- Carries the serial number of a 56 kg switch, on the right flank of its moulded casing.
- It is read through the lifting hole of a steel side plate, which is fitted afterwards. Measured rearward from the casing's front face and up from the feet, the hole spans 68 to 112 and 183 to 229 mm.
- The flank leans away from the plate by 0.5°, starting from contact at the front face.
- Usable flank: a recess ends 60 mm back, and the casing's seam lies 100 mm back. A pocket for the lifting hook starts 221 mm up.
- Indoors; hooks and hands pass close by.
- 2000 a year.

Polyester film suits a place where hooks and hands rub: it doesn't tear or soak like paper. It is die-cut with adhesive on its back.

The label is 36 mm long and 18 high. Centred 80 mm back, it runs from 62 to 98 mm, so it stays 2 mm clear of both the recess and the seam. A label across the seam would be cut when the casings are parted. Its first 6 mm lie behind the side plate, and the print belongs in the 30 mm that show.

At 62 mm back the gap behind the plate is 62 × tan 0.5° = 0.54 mm. The film is 0.2 thick, so the plate doesn't pinch it. Centred 204 mm up, its top edge is at 213, 8 mm below the hook's pocket. The corners are rounded by 1 mm so that they don't lift.

CAD program (CadQuery, mm):

```python
"""Serial label, about the middle of its adhesive face. On the casing x points down, y rearward and z outward, so "high" is its length and "wide" its height."""

import cadquery as cq

wide = 18
high = 36
radius = 1
thick = 0.2

result = (
    cq.Workplane("XY")
    .rect(wide, high)
    .extrude(thick)
    .edges("|Z")
    .fillet(radius)
)
```
